Between factory and machine, a motor's ground shaft end must not be scratched or rust from handling, and its key must not fall out or cut the carton. This cover goes on by hand and is thrown away when the motor is fitted.
- Shaft: 14 mm across, 25.5 mm long from the shoulder where the cover's mouth rests.
- Key: 5 mm wide and 20 mm long, its middle 13 mm from that shoulder, its top 9 mm from the shaft's axis.
- The cover stays on when shaken, comes off without a tool, and leaves no mark on the steel.
- It costs next to nothing at 60,000 a year.

Soft LDPE can't mark ground steel, and it stretches enough to grip without a close tolerance. The sleeve is injection moulded in one shot on a plain core.

It is a closed tube with walls 0.9 to 1 mm thick and 32.7 mm long, so its end stands some 7 mm beyond the shaft and takes the knocks. The core needs draft to come out, and I use that: the bore narrows by 0.65° a side until it is 13.7 mm at the shaft's end and grips there. A squeeze of 0.1 mm would be too small: an LDPE bore of this size can leave the mould 0.2 mm too wide, and such a sleeve would drop off when shaken. With 0.3 mm, even the widest still grips by 0.1 mm.

Draft alone would leave the mouth loose, about 0.3 mm wider than the shaft. Three straight ribs inside touch the shaft along its length and keep the sleeve from rocking.

A hood along one side covers the key. It is 6 mm wide inside at the mouth and reaches 10.9 mm from the axis, so it clears the key's top by at least 1.6 mm and keeps it in its slot.

The model, in FreeCAD:

```python
"""Shipping sleeve. Z runs from its mouth to its closed end; the hood covers the key."""

import FreeCAD as App
import Part
from FreeCAD import Vector
from math import radians, sin, tan

SLEEVE_GRIP = 0.3                              # on diameter, at the shaft's end; a moulded LDPE bore can be 0.2 too wide
SHAFT_D, SHAFT_OUT, SHAFT_STEP = 14, 30, -4.5  # h6; its end and its shoulder, measured from the motor's mounting face
SHAFT_LEAD = (0.25, 0.7)                       # 20 degree lead cones
SLEEVE_L, SLEEVE_D, SLEEVE_TIP_D, SLEEVE_WALL = 32.7, 16.3, 15.4, 0.9
HOOD_R, HOOD_W, SLEEVE_DRAFT, SLEEVE_RIB = 11.8, 7.8, 0.65, 0.5


def shape(points):
    """A closed polygon wire; corners with a third number are rounded."""
    corners = [Vector(p[0], p[1], 0) for p in points]
    starts, ends, arcs = [], [], []
    for i, (x, y, *radius) in enumerate(points):
        corner = corners[i]
        start = end = corner
        arc = None
        if radius:
            r = radius[0]
            back = (corners[i - 1] - corner).normalize()
            ahead = (corners[(i + 1) % len(corners)] - corner).normalize()
            half = back.getAngle(ahead) / 2
            start = corner + back * (r / tan(half))
            end = corner + ahead * (r / tan(half))
            middle = corner + (back + ahead).normalize() * (r / sin(half) - r)
            arc = Part.Arc(start, middle, end).toShape()
        starts.append(start)
        ends.append(end)
        arcs.append(arc)

    edges = []
    for i, arc in enumerate(arcs):
        if arc:
            edges.append(arc)
        edges.append(Part.LineSegment(ends[i], starts[(i + 1) % len(starts)]).toShape())
    return Part.Wire(edges)


def section(points):
    """A profile in the XZ plane, revolved about Z."""
    face = Part.Face(shape(points))
    face.rotate(Vector(0, 0, 0), Vector(1, 0, 0), 90)
    return face.revolve(Vector(0, 0, 0), Vector(0, 0, 1), 360)


def hood(tip, half, radius, height):
    """A drafted block from the axis out to tip, with its outer corners rounded."""
    wires = []
    for z in (0, height):
        inset = z * tan(radians(SLEEVE_DRAFT))
        x, y, r = tip - inset, half - inset, radius - inset
        wire = shape([(inset, -y), (x, -y, r), (x, y, r), (inset, y)])
        wires.append(wire.translated(Vector(0, 0, z)))
    return Part.makeLoft(wires, True, True)


def sleeve_room():
    """It narrows until it grips the shaft's end; three straight ribs grip the rest."""
    slope, end = tan(radians(SLEEVE_DRAFT)), SLEEVE_L - SLEEVE_WALL
    grip = (SHAFT_D - SLEEVE_GRIP) / 2
    mouth = grip + slope * (SHAFT_OUT + SHAFT_STEP - SHAFT_LEAD[1])
    room = section([(0, 0), (mouth, 0), (mouth - slope * end, end, 0.8), (0, end)])
    half, tip = HOOD_W / 2 - SLEEVE_WALL, HOOD_R - SLEEVE_WALL
    room = room.fuse(hood(tip, half, 0.8, end - 1)).removeSplitter()
    for angle in (60, 180, 300):
        rib = Part.makeCylinder(SLEEVE_RIB, end, Vector(grip + SLEEVE_RIB + 0.01, 0, 0))
        rib.rotate(Vector(0, 0, 0), Vector(0, 0, 1), angle)
        room = room.cut(rib)
    return room


part = section([(0, 0), (SLEEVE_D / 2, 0), (SLEEVE_TIP_D / 2, SLEEVE_L, 1.5), (0, SLEEVE_L)])
part = part.fuse(hood(HOOD_R, HOOD_W / 2, 1.7, SLEEVE_L - 1)).removeSplitter()
part = part.cut(sleeve_room()).removeSplitter()

result = part
Part.show(result)
```
